Rain enters the front of a robot's upper box through open slots. Behind y 122 lie the electronics. Give me the partition between them, upright and across the box, to be fixed in the box before the box is lowered onto the hull.

x from the middle, y to the rear from the middle axle, z from the floor.

- Box: inner faces x ±168.8, underside of roof z 389, inside corner radius 4.
- Hull walls stand inside the box up to z 268, inner faces x ±164. The partition must drop between them freely.
- A drain well hangs from the roof: x ±34, down to about z 213 at its 2 mm sides and z 216 at the floor plate between them.
- Hull ribs end at z 198; the electronics tray lies at z 225.
- Cables cross at (-128, 258) and (145, 305) in grips for 13 mm holes, and at (100, 280) in one for 22.

Only splashes load it. 25 a year.

The wall carries no load, so 2 mm 5052 is enough. It is welded to the box and the well, which closes those edges without gaskets, and is painted with them.

Its outline has two widths. Above z 269 it fills the box, ±168.8, with 4.2 mm corners to follow the roof's bends. Below that it narrows to ±163.2, which leaves 0.8 mm a side as the box comes down between the hull's walls.

A notch 68 wide, from the roof down to z 212, fits round the well. The well's floor plate ends higher than its sides, near z 216, so a plain notch would leave a slit 64 mm wide and about 4 mm high under it, too high to weld shut. A tongue in the middle of the notch, 63 mm wide and up to z 215.5, fills the slit and is welded to that plate. The lower edge is at z 200: 25 mm below the tray, so splashes don't go straight onto it, and 2 mm above the ribs. The space beneath stays open, and water falls past it to the hull's floor.

Two 13 mm holes and one of 22 take the cord grips, so the cables cross without leaving a gap.

CAD program (CadQuery, mm):

```python
"""Splash wall."""

import cadquery as cq

SHELL_PLAY = 0.8  # on each side of a folded, coated shell that drops over another; its screws spring the free walls together
THIN_T = 2
TUB_T = 4
TUB_X = 168
WALL_Z = 268
WALL_X = TUB_X - TUB_T
RIB_Z = 198
BOX_T = 3
BOX_TOP = 392
BOX_X = TUB_X + SHELL_PLAY + BOX_T
ROOF_Z = BOX_TOP - BOX_T
WELL_X, WELL_FLOOR = 32, [(325, ROOF_Z), (112, 210), (80, 210), (80, 226)]  # the rain from the slot runs down to a sump
SPLASH_Z = RIB_Z + 2
TONGUE_X, TONGUE_Z = WELL_X - 0.5, 215.5  # it rises between the well's sides and is welded to the floor plate there
SPLASH_BUSHES, BATTERY_BUSH, LARGE_BUSH_HOLE = {"shoulder": (-128, 258), "camera": (145, 305)}, (100, 280), 22
BUSH_HOLE = 13


def make_splash_wall():
    """Welded across the box and round the well; it hangs between the hull's walls to below the tray.
    Drawn lying flat: y is the height above the floor, and z points forward from the rear face."""
    half, low, notch = BOX_X - BOX_T, WALL_X - SHELL_PLAY, WELL_X + THIN_T
    side = [(low, SPLASH_Z), (low, WALL_Z + 1), (half, WALL_Z + 1), (half, ROOF_Z), (notch, ROOF_Z), (notch, WELL_FLOOR[1][1] + 2),
            (TONGUE_X, WELL_FLOOR[1][1] + 2), (TONGUE_X, TONGUE_Z)]
    return (
        cq.Workplane("XY")
        .polyline(side + [(-x, y) for x, y in side[::-1]])
        .close()
        .extrude(THIN_T)
        .edges("|Z and <Y")
        .fillet(4)
        .edges("|Z and >Y and (<X or >X)")
        .fillet(4.2)
        .faces(">Z")
        .workplane(origin=(0, 0, 0))
        .pushPoints(list(SPLASH_BUSHES.values()))
        .hole(BUSH_HOLE)
        .pushPoints([BATTERY_BUSH])
        .hole(LARGE_BUSH_HOLE)
    )


result = make_splash_wall()
```
